- In a drone's wing, a nylon shell slides along a carbon spar as temperature changes. This part sits on each end of the spar and passes twist from the shell into it, without stopping the slide.
- Spar: tube 24 mm outside, 20 inside. Its end may be notched. Another tube, 19.9 mm, plugs into its bore and must stay free.
- Shell: two steel pins of 4 mm, parallel to the spar, 46 mm ahead of its axis and 46 mm behind. They stand 11 mm out of the shell.
- Travel on the pins: 4 mm one way, 3 mm the other.
- Twist: up to 12 N m, in both directions. Play shows up as wobble in hover.
- Room: the wing's skins lie about 14.6 mm above and below the spar's axis, and 7.6 mm above the front pin.
- -20 to 45 °C, damp. 120 a year.

Twist without axial hold calls for a flat lever with two sliding eyes. At 12 N m over 92 mm each pin carries 130 N, so 4.76 mm aluminium plate is ample: 130 / (4 × 4.76) = 7 MPa in the eye.

The plate is laser-cut, and the eyes are then milled as slots, 4.03 mm wide and 4.6 mm long, with their length along the arms. Across the arms, that leaves 0.03 mm of play on the pins. Anodising keeps the aluminium off the carbon, which would corrode it when damp. The eyes are masked, to hold their size.

Round eyes would bind on the pins in cold and heat. Over the 92 mm between the pins, nylon (110 × 10⁻⁶ per K) shrinks 0.32 mm more than aluminium (23 × 10⁻⁶) from 20 to -20 °C, and grows 0.20 mm more by 45 °C; round eyes of 4.03 mm would allow 0.03 mm. In its slot each pin has 0.3 mm either way for the 0.16 mm that it needs, and the play in twist is no greater than in a round eye. The yoke is also the jig in which the pins are bonded into the shell, and a slot does not centre them along the arm: a 0.25 mm wire at each end of the slot does so, to 0.05 mm, until the glue has set.

The ring is bonded round the spar with a 24.2 mm bore. Its outside is 28.4 mm, which just clears the skins. Glue alone should not carry reversing twist, so two keys 5 mm wide lie in notches in the tube's end. They stop at a radius of 10.3 mm, clear of the 19.9 mm tube inside.

The arms taper to eyes 10 mm across, which fit under the skin at the front pin. A 10 mm hole lightens each arm.

The model, in OpenSCAD:

```openscad
// Spar yoke. Its two keys lie in notches of the spar's end, clear of the tube that plugs into its bore; its eyes are slots along the arms, which slide on their pins in cold and heat.

$fn = 96;

GLUE = 0.2;  // the ring's bore over the spar's diameter: a bond line of 0.1 a side
PLAY = 0.3;  // the keys' ends stand back so far from the spar's bore
SPAR_D = 24;
SPAR_BORE = 20;

// a yoke on each end of the spar slides on two pins, and takes the shell's twist into it
YOKE_PLATE = 4.76;
YOKE_RING = 28.4;
YOKE_REACH = 46;
YOKE_EYE = 10;
YOKE_KEY = 5;
YOKE_PIN = 4;
YOKE_BORE = YOKE_PIN + 0.03;  // width of the eyes, which sets the play in twist
YOKE_SLOT = YOKE_PIN + 0.6;  // their length along the arms: the shell shrinks and grows more than the yoke, and moves each pin by up to 0.16

module slot(length, width) {
    hull()
        for (side = [-1, 1])
            translate([side * (length - width) / 2, 0])
                circle(d = width);
}

module arms() {
    hull() {
        circle(d = YOKE_RING);
        for (side = [-1, 1])
            translate([side * YOKE_REACH, 0])
                circle(d = YOKE_EYE);
    }
}

module keys() {
    for (angle = [0, 180])
        rotate(angle)
            translate([SPAR_BORE / 2 + PLAY, -YOKE_KEY / 2])
                square([SPAR_D - SPAR_BORE, YOKE_KEY]);
}

linear_extrude(YOKE_PLATE)
    difference() {
        union() {
            difference() {
                arms();
                circle(d = SPAR_D + GLUE);
            }
            keys();
        }
        for (side = [-1, 1]) {
            translate([side * YOKE_REACH, 0])
                slot(YOKE_SLOT, YOKE_BORE);
            translate([side * YOKE_REACH / 2, 0])
                circle(d = YOKE_EYE);
        }
    }
```
